So that the operator can back a robot out of a duct, a small camera looks rearward from an upright bracket. It needs a housing that takes the knocks.

Measured from the camera's axis and the bracket's face:
- Camera: 16 mm across, 17 mm long, with a 3 mm lead from its back; bonded in.
- In front of it, a clear disc 18.7 mm across and 1.5 mm thick, also bonded.
- Bracket: 3 mm thick, 40 mm wide, with two M3 threads 14.5 mm either side of the axis, level with it.
- The lead comes straight up the bracket's face from below.
- The housing stands above the hull, and can strike a duct joint when reversing.
- Dust and damp; 150 a year.

I mill a solid block of 6061, 48 × 37 × 30.5 mm, because it has to take knocks and 150 a year doesn't pay for a die.

The depth follows from what lies in it: 1.5 mm of window, 17 mm of camera and 12 mm behind, where the lead turns down. A block of 22 mm would leave only 3.5 mm there: the 3 mm lead would bend round an inside radius of 0.5 mm, and kink. At three times its thickness, 9 mm, it needs the 12 mm, so the block is 30.5 mm deep. A groove 4.5 mm wide and deep runs from the bore to the lower edge, so the block still sits flat on the bracket with the lead under it.

The camera's bore is 16 mm right through, with a 19 mm recess for the disc. The two M3 screws go in from the front, with their heads sunk 14.5 mm; that leaves 16 mm of block under them, so screws 20 mm long reach through the bracket's 3 mm. Between the disc's recess and the screws' there are at least 1.6 mm of metal.

All four front edges are bevelled by 6 mm, so that a duct joint slides off. The bevel stops 0.5 mm short of the screw recesses.

The model, in FreeCAD:

```python
"""Rear camera housing."""

import FreeCAD as App
import Part
from FreeCAD import Vector

CLEAR = {2.5: 2.9, 3: 3.4, 4: 4.5, 5: 5.5, 6: 6.6}
LEAD_IN = 0.4
CAMERA_D = 16
WINDOW_D = 19
WINDOW_T = 1.5
HOUSING_DEPTH, CAMERA_SINK = 30.5, (6, 14.5)  # leaves 12 mm behind the camera for the lead's bend; counterbore: diameter, depth
REAR_BOX = (48, 37)
REAR_SCREWS = (14.5, 0)
REAR_BEVEL = 6
REAR_GROOVE = 4.5


def bore(part, top, d, depth, lead_in=0):
    part = part.cut(Part.makeCylinder(d / 2, depth, top - Vector(0, 0, depth)))
    if lead_in:
        part = part.cut(Part.makeCone(d / 2, d / 2 + lead_in, lead_in, top - Vector(0, 0, lead_in)))
    return part


def counterbored(part, top, d, depth, head, sink):
    part = bore(part, top, CLEAR[d], depth)
    return bore(part, top, head, sink)


def camera_seat(part, top, depth):
    part = bore(part, top, CAMERA_D, depth)
    return bore(part, top, WINDOW_D, WINDOW_T, LEAD_IN)


housing = Part.makeBox(*REAR_BOX, HOUSING_DEPTH, Vector(-REAR_BOX[0] / 2, -REAR_BOX[1] / 2, 0))
top_edges = [e for e in housing.Edges if e.CenterOfMass.z > HOUSING_DEPTH - 0.01]
housing = housing.makeChamfer(REAR_BEVEL, top_edges)
housing = camera_seat(housing, Vector(0, 0, HOUSING_DEPTH), HOUSING_DEPTH)
for i in (-1, 1):
    top = Vector(i * REAR_SCREWS[0], REAR_SCREWS[1], HOUSING_DEPTH)
    housing = counterbored(housing, top, 3, HOUSING_DEPTH, *CAMERA_SINK)
# groove for the lead
groove = Part.makeBox(REAR_GROOVE, REAR_BOX[1] / 2, REAR_GROOVE, Vector(-REAR_GROOVE / 2, -REAR_BOX[1] / 2, 0))
housing = housing.cut(groove)

result = housing.removeSplitter()
Part.show(result)
```
